A dial indicator's spindle must slide 26.2 mm without turning. It carries a 2 mm cross pin that reaches 10.4 mm from its axis, and this part guides that pin. Take the pin's rest position on the spindle's axis as datum, with x along the inward stroke. The part hangs from a plate whose underside is 8.5 mm above the axis, by two M1.6 screws at x = 4.3 and 12.3 mm, 10.6 mm to the pin's side. The spindle's radius is 2.23 mm, and a spring runs alongside from 6.65 mm out. The case ends 27.5 mm along x, and its back lies 6 mm below the axis. Its side wall is round, with an inside radius of 24.5 mm about a point 5.3 mm along x. The fit must be free but close; 1,500 a year.

Spindle and spring leave a gap 4.4 mm wide, which calls for a thin upright wall. A single folded angle of 1.2 mm C260 brass gives that wall, 4.8 to 6.0 mm from the axis, and a foot for the screws. Brass also runs well on a steel pin.

The slot is 2.06 mm wide, 0.06 mm over the pin. It is milled after folding, because neither a laser edge nor a fold holds that fit and height. It starts 1.06 mm behind the pin, so it never acts as the stop.

Its far end is open. At full stroke the pin's edge is at 27.2 mm and the case at 27.5, so there is no room to close it. The wall ends at 26.7 mm, still past the pin's middle.

The fold has a 1 mm inside radius. The foot has 1.9 mm clearance holes, and is cut back at a slant beyond the second screw, where a square corner would run 0.8 mm into the round case.

The part in FreeCAD (millimetres):

```python
"""Guide.

The origin lies 5.3 mm along x from the brief's datum and 8 mm below it. z points up to the plate, and the pin points toward -y."""

import math

import FreeCAD as App
import Part
from FreeCAD import Vector

PLAY = 0.06
AXIS_Z = 8  # height of the spindle
CASE_R = 27.4
CASE_TOP = 16.5
M1_6_CLEAR = 1.9
PIN_D = 2
PIN_X = -5.3
GUIDE_T, GUIDE_Y, GUIDE_BEND, GUIDE_SLOT_W = 1.2, -4.8, 1, PIN_D + PLAY
GUIDE_X0, GUIDE_X1, GUIDE_Z, GUIDE_FOOT_X, GUIDE_FOOT_Y = -10, 21.4, 2.6, 7, -13.5
GUIDE_SCREWS = [(-1, -10.6), (7, -10.6)]

GUIDE_KNEE_Y = GUIDE_Y - GUIDE_T - GUIDE_BEND
GUIDE_KNEE_Z = CASE_TOP - GUIDE_T - GUIDE_BEND
GUIDE_SLOT_L = 2 * (GUIDE_X1 - PIN_X + GUIDE_SLOT_W)  # about the guide's open end

outline = Part.Face(Part.makePolygon([
    Vector(GUIDE_X0, 0, 0),
    Vector(GUIDE_X0, GUIDE_FOOT_Y, 0),
    Vector(GUIDE_FOOT_X, GUIDE_FOOT_Y, 0),
    Vector(GUIDE_X1, GUIDE_KNEE_Y, 0),
    Vector(GUIDE_X1, 0, 0),
    Vector(GUIDE_X0, 0, 0),
])).extrude(Vector(0, 0, CASE_TOP))
for x, y in GUIDE_SCREWS:
    outline = outline.cut(Part.makeCylinder(M1_6_CLEAR / 2, CASE_TOP + 2, Vector(x, y, -1)))

slot_r = GUIDE_SLOT_W / 2
slot_x0 = GUIDE_X1 - GUIDE_SLOT_L / 2 + slot_r
slot_x1 = GUIDE_X1 + GUIDE_SLOT_L / 2
s1 = Vector(slot_x0, 0, AXIS_Z - slot_r)
s2 = Vector(slot_x0, 0, AXIS_Z + slot_r)
s3 = Vector(slot_x1, 0, AXIS_Z + slot_r)
s4 = Vector(slot_x1, 0, AXIS_Z - slot_r)
slot = Part.Face(Part.Wire([
    Part.Arc(s1, Vector(slot_x0 - slot_r, 0, AXIS_Z), s2).toShape(),
    Part.LineSegment(s2, s3).toShape(),
    Part.LineSegment(s3, s4).toShape(),
    Part.LineSegment(s4, s1).toShape(),
])).extrude(Vector(0, -CASE_R, 0))


def knee_mid(radius):
    d = radius * math.sqrt(0.5)
    return Vector(-CASE_R, GUIDE_KNEE_Y + d, GUIDE_KNEE_Z + d)


p1 = Vector(-CASE_R, GUIDE_FOOT_Y, CASE_TOP)
p2 = Vector(-CASE_R, GUIDE_KNEE_Y, CASE_TOP)
p3 = Vector(-CASE_R, GUIDE_Y, GUIDE_KNEE_Z)
p4 = Vector(-CASE_R, GUIDE_Y, GUIDE_Z)
p5 = Vector(-CASE_R, GUIDE_Y - GUIDE_T, GUIDE_Z)
p6 = Vector(-CASE_R, GUIDE_Y - GUIDE_T, GUIDE_KNEE_Z)
p7 = Vector(-CASE_R, GUIDE_KNEE_Y, CASE_TOP - GUIDE_T)
p8 = Vector(-CASE_R, GUIDE_FOOT_Y, CASE_TOP - GUIDE_T)
profile = Part.Wire([
    Part.LineSegment(p1, p2).toShape(),
    Part.Arc(p2, knee_mid(GUIDE_BEND + GUIDE_T), p3).toShape(),
    Part.LineSegment(p3, p4).toShape(),
    Part.LineSegment(p4, p5).toShape(),
    Part.LineSegment(p5, p6).toShape(),
    Part.Arc(p6, knee_mid(GUIDE_BEND), p7).toShape(),
    Part.LineSegment(p7, p8).toShape(),
    Part.LineSegment(p8, p1).toShape(),
])
guide = Part.Face(profile).extrude(Vector(2 * CASE_R, 0, 0))
guide = guide.common(outline).cut(slot).removeSplitter()

result = guide
Part.show(result)
```
